At the top of a tap's column the water turns forward into the spout. Millimetres, from the point where the column's upright axis meets the spout's level axis.
- Column below: its shoulder, 21.8 across, ends 13 down; a tenon 18 across and 6 long with a 13 bore continues upward.
- Spout tube in front: a plain end 16 across with a 12 bore, starting 17 out and plain up to 27.7.
- Two ornamental knobs, one on top and one behind: M5 studs 6.5 long with bases 9.2 across, seated 16.3 out.
- 100 N downward at the outlet, 184.5 out.
- Drinking water at 9 L/min, up to 80 °C, occasionally 6 bar; no leak at the knobs.
- Antique look. 12,000 a year.

A ball 34 across takes all four connections and looks right on old brassware. It is turned from CW617N bar with its neck for the tube, then cross drilled.

Both water joints are silver-soldered laps with 0.1 of gap on the diameter. The tube's socket is 10.5 deep, the tenon's 6.2. A flat cut 13 below the centre is 21.9 wide and meets the column's shoulder edge to edge.

Inside, a 9 mm drilling from the front meets an 8 mm one from below. At 9 L/min the smaller runs at 3 m/s, a velocity head of only about 0.05 bar. The knobs' holes are blind: their drill points stop about 6 from the centre, leaving at least 1.5 of brass to the waterway, so their threads need no seal.

The model, in FreeCAD:

```python
"""Elbow. The tube's socket is on +z, the riser's on -y."""

from math import sqrt

import FreeCAD as App
import Part
from FreeCAD import Vector

BALL_R = 17
RISER_SEAT = 13
TENON_D, TENON_L, SOLDER_GAP = 18, 6, 0.1
FINIAL_SEAT, ELBOW_MOUTH, ELBOW_LEAD = 16.3, 27.5, 1.4
TUBE_START, SOCKET_DEEP, CROSS_D, CROSS_PAST = 17, TENON_L + 0.2, 9, 1.5
FINIAL_THREAD = 5
FINIAL_TAP = 7.7
FINIAL_DRILL = 4.2
FINIAL_HOLE = 9
TUBE_END_D = 16
TUBE_SOCKET_D = TUBE_END_D + SOLDER_GAP


def drilled(plane, d, depth):
    """What a 118 degree drill takes out, from the plane down."""
    origin, normal = plane
    bore = Part.makeCylinder(d / 2, depth, origin, -normal)
    tip = Part.makeCone(d / 2, 0, 0.3 * d, origin - normal * depth, -normal)
    return bore.fuse(tip)


def lead_in(d, wide):
    """The mouth of a bore that a tube enters, at 30 degrees, up to the elbow's mouth."""
    height = sqrt(3) * wide
    return Part.makeCone(d / 2, d / 2 + wide, height, Vector(0, 0, ELBOW_MOUTH - height))


# Each plane is its origin and its outward normal
MOUTH = (Vector(0, 0, ELBOW_MOUTH), Vector(0, 0, 1))
RISER = (Vector(0, -RISER_SEAT, 0), Vector(0, -1, 0))
FINIAL_SEATS = [
    (Vector(0, FINIAL_SEAT, 0), Vector(0, 1, 0)),
    (Vector(0, 0, -FINIAL_SEAT), Vector(0, 0, -1)),
]

foot = Vector(sqrt(BALL_R**2 - FINIAL_SEAT**2), 0, -FINIAL_SEAT)
neck = Vector(12.3, 0, sqrt(BALL_R**2 - 12.3**2))
lip_start = Vector(11.7, 0, ELBOW_MOUTH - 1)
lip_end = Vector(10.7, 0, ELBOW_MOUTH)

profile = Part.Wire([
    Part.makeLine(Vector(0, 0, -FINIAL_SEAT), foot),
    Part.Arc(foot, Vector(BALL_R, 0, 0), neck).toShape(),
    Part.makePolygon([
        neck,
        Vector(12.3, 0, 13.2),
        Vector(10.8, 0, 15),
        Vector(10.8, 0, 23),
        Vector(11.7, 0, 24.2),
        lip_start,
    ]),
    Part.Arc(
        lip_start,
        Vector(10.7 + sqrt(0.5), 0, ELBOW_MOUTH - 1 + sqrt(0.5)),
        lip_end,
    ).toShape(),
    Part.makePolygon([lip_end, Vector(0, 0, ELBOW_MOUTH), Vector(0, 0, -FINIAL_SEAT)]),
])
elbow = Part.Face(profile).revolve(Vector(0, 0, 0), Vector(0, 0, 1), 360)

origin, normal = MOUTH
elbow = elbow.cut(
    Part.makeCylinder(TUBE_SOCKET_D / 2, ELBOW_MOUTH - TUBE_START, origin, -normal)
)
elbow = elbow.cut(lead_in(TUBE_SOCKET_D, ELBOW_LEAD))
elbow = elbow.cut(drilled(MOUTH, CROSS_D, ELBOW_MOUTH + CROSS_PAST))

origin, normal = RISER
elbow = elbow.cut(Part.makeCylinder(11, 5, origin, normal))
elbow = elbow.cut(
    Part.makeCylinder((TENON_D + SOLDER_GAP) / 2, SOCKET_DEEP, origin, -normal)
)
elbow = elbow.cut(drilled(RISER, CROSS_D - 1, RISER_SEAT))

for seat in FINIAL_SEATS:
    origin, normal = seat
    elbow = elbow.cut(Part.makeCylinder(6, 2, origin, normal))
    elbow = elbow.cut(Part.makeCylinder(FINIAL_THREAD / 2, FINIAL_TAP, origin, -normal))
    elbow = elbow.cut(drilled(seat, FINIAL_DRILL, FINIAL_HOLE))

result = elbow.removeSplitter()
Part.show(result)
```
